Each boom of the aircraft is closed by a left and a right shell of 1.2 mm plastic, which meet edge to edge along the belly. This strip backs that seam over the middle stretch and keeps a cross-frame upright.

Set x = 0 at the front face of that frame, which is 4 mm thick and can be notched. A metal fitting ends at x = −140, and the next frame's front face is at x = 149. Relative to x = 0, the inside of the belly is about 5 mm higher at the front end and 13 mm lower at the rear. The boom's main tube runs above it, with about 9 mm of room at the front end and more farther back. From x = 50 to 130 the belly is cut away for cooling air, and the seam must still be held in line there. From x = 133 on it is open again, for a motor mount. The tube carries the flight loads. 200 a year, two per aircraft.

The job is to locate and to give glue a face, so 4 mm laser-cut plywood on edge is strong enough. Its lower edge is cut to the belly's curve, which pulls both shells to the right line as they are bonded.

It runs from x = −134.9 to 148.9: clear of the metal fitting, and glued to the front face of the rear frame. The depth is 7 mm all along. That fits below the tube at the tight front end, where about 9 mm is free.

At x = 0 a notch 4.25 mm wide takes the upper half of the depth, and the frame is notched to match. The halved joint sets the frame's station and stops it from turning on the round tube.

The strip runs uncut across the air inlet. It takes 4 mm out of the opening's width. It touches neither shell there, as their cut edges stand about 7 mm off on each side, but it is glued to both ahead of the opening and behind it, and so keeps the two ends of the seam in line. Behind it the glued seam is short: about 12 mm, from the cut's sloping end to the motor mount's opening at x = 133. From there the strip touches no shell, and its end is held by the rear frame, which is bonded to both.

The model, in CadQuery:

```python
"""Middle keel.

x runs aft from the aircraft's nose: the front face of the notched frame, x = 0 in the brief, is at 1300.
y is the height above the floor, which is the aircraft's z.
"""

import math
import cadquery as cq

BOND = 0.1
SEAM = 0.5  # gap round a hatch or cover
PLY = 4
BOOM_ROWS = [(464, 0, 331, 331, 2.2, 2.2), (490, 19, 320, 360, 2.3, 2.3), (560, 30, 319, 386, 2.4, 2.4), (700, 28, 334, 406, 2.4, 2.4),
             (900, 25, 355, 420, 2.4, 2.4), (1100, 25, 361, 426, 2.4, 2.4), (1300, 25, 356, 429, 2.4, 2.4), (1420, 25, 345, 431, 2.4, 2.3),
             (1500, 25, 342, 433, 2.4, 2.2), (1600, 24, 352, 435, 2.4, 2.3), (1720, 23, 367, 437, 2.4, 2.4), (1860, 22, 376, 439, 2.4, 2.4),
             (2000, 21, 379, 441, 2.4, 2.4), (2060, 19, 380, 440, 2.3, 2.3), (2110, 15, 385, 432, 2.2, 2.2), (2160, 7, 397, 417, 2, 2)]
BOOM_WALL = 1.2
TENON_PLAY = 0.25
TUBE_D = 25
TUBE_START = (528, 359)
TUBE_SLOPE = 2.2
FORMER_X = 1300
START, END = 1165, 1449
STRIP_DEPTH = 7


def steps(a, b, count):
    return [a + (b - a) * k / (count - 1) for k in range(count)]


def fair(xs, ys):
    """The curve that a batten takes through the points, as a function."""
    gaps = [b - a for a, b in zip(xs, xs[1:])]
    rates = [(b - a) / h for a, b, h in zip(ys, ys[1:], gaps)]
    lean, load = [0.0], [0.0]
    for k in range(1, len(gaps)):
        pivot = 2 * (gaps[k - 1] + gaps[k]) - gaps[k - 1] * lean[-1]
        load.append((6 * (rates[k] - rates[k - 1]) - gaps[k - 1] * load[-1]) / pivot)
        lean.append(gaps[k] / pivot)
    bend = [0.0] * len(xs)
    for k in range(len(gaps) - 1, 0, -1):
        bend[k] = load[k] - lean[k] * bend[k + 1]

    def value(x):
        k = min(max(sum(v <= x for v in xs) - 1, 0), len(gaps) - 1)
        t = (x - xs[k]) / gaps[k]
        return ys[k] * (1 - t) + ys[k + 1] * t + gaps[k] ** 2 / 6 * (((1 - t) ** 3 - 1 + t) * bend[k] + (t ** 3 - t) * bend[k + 1])
    return value


def faired(rows, pace):
    """All columns of a table as one smooth function of the first."""
    columns = [fair([pace(r[0]) for r in rows], [r[k] for r in rows]) for k in range(1, len(rows[0]))]
    return lambda v: [column(pace(v)) for column in columns]


def solve(f, a, b):
    """Where f changes its sign between a and b."""
    rising = f(b) > f(a)
    for _ in range(26):
        a, b = (a, (a + b) / 2) if (f((a + b) / 2) > 0) == rising else ((a + b) / 2, b)
    return (a + b) / 2


def pod(rows):
    """A streamlined body, as point(station, angle from +y over the top, depth under the surface) -> (y, z)."""
    row = faired(rows, lambda x: math.sqrt(max(x - rows[0][0], 1e-6)))

    def outside(x, angle):
        half, belly, crown, above, below = row(x)
        mid = (belly + crown) / 2
        c, s = math.cos(math.radians(angle)), math.sin(math.radians(angle))
        n, high = (above, crown - mid) if s > 0 else (below, mid - belly)
        r = (abs(c) ** n + abs(s) ** n) ** (-1 / n)
        return half * c * r, mid + high * s * r

    def point(x, angle, depth):
        at = x
        for _ in range(4):
            (y0, z0), (y1, z1) = outside(at, angle - 0.1), outside(at, angle + 0.1)
            run = math.hypot(y1 - y0, z1 - z0)
            ny, nz = (z1 - z0) / run, (y0 - y1) / run
            (y, z), (y2, z2) = outside(at, angle), outside(at + 0.02, angle)
            slope = ((y2 - y) * ny + (z2 - z) * nz) / 0.02
            inward = depth / math.hypot(1, slope)
            at = x - slope * inward
        return y - ny * inward, z - nz * inward
    return point


boom = pod(BOOM_ROWS)


def tube_z(x):
    return TUBE_START[1] + (x - TUBE_START[0]) * math.tan(math.radians(TUBE_SLOPE))


def seam_z(x):
    """Where the strip meets the belly of the boom's shells."""
    depth = BOOM_WALL + BOND
    angle = solve(lambda a: boom(x, a, depth)[0] - PLY / 2, 0, -90)
    return boom(x, angle, depth)[1]


def make_middle_keel():
    """It backs the shells' seam, and spaces and clocks the formers; y is the aircraft's z."""
    outer = [(x, seam_z(x)) for x in steps(START + BOND, END - BOND, 15)]
    inner = [(x, min(z + STRIP_DEPTH, tube_z(x) - TUBE_D / 2 - SEAM)) for x, z in outer]
    knots = list(range(len(outer)))
    keel = (
        cq.Workplane("XY")
        .spline(outer, parameters=knots)
        .lineTo(*inner[-1])
        .spline(inner[::-1], parameters=knots)
        .close()
        .extrude(PLY)
    )

    # the former is halved into the strip
    middle = FORMER_X + PLY / 2
    lap = (
        cq.Workplane("XY")
        .center(middle, seam_z(middle) + STRIP_DEPTH)
        .rect(PLY + TENON_PLAY, STRIP_DEPTH)
        .extrude(PLY)
    )
    return keel.cut(lap)


result = make_middle_keel()
```
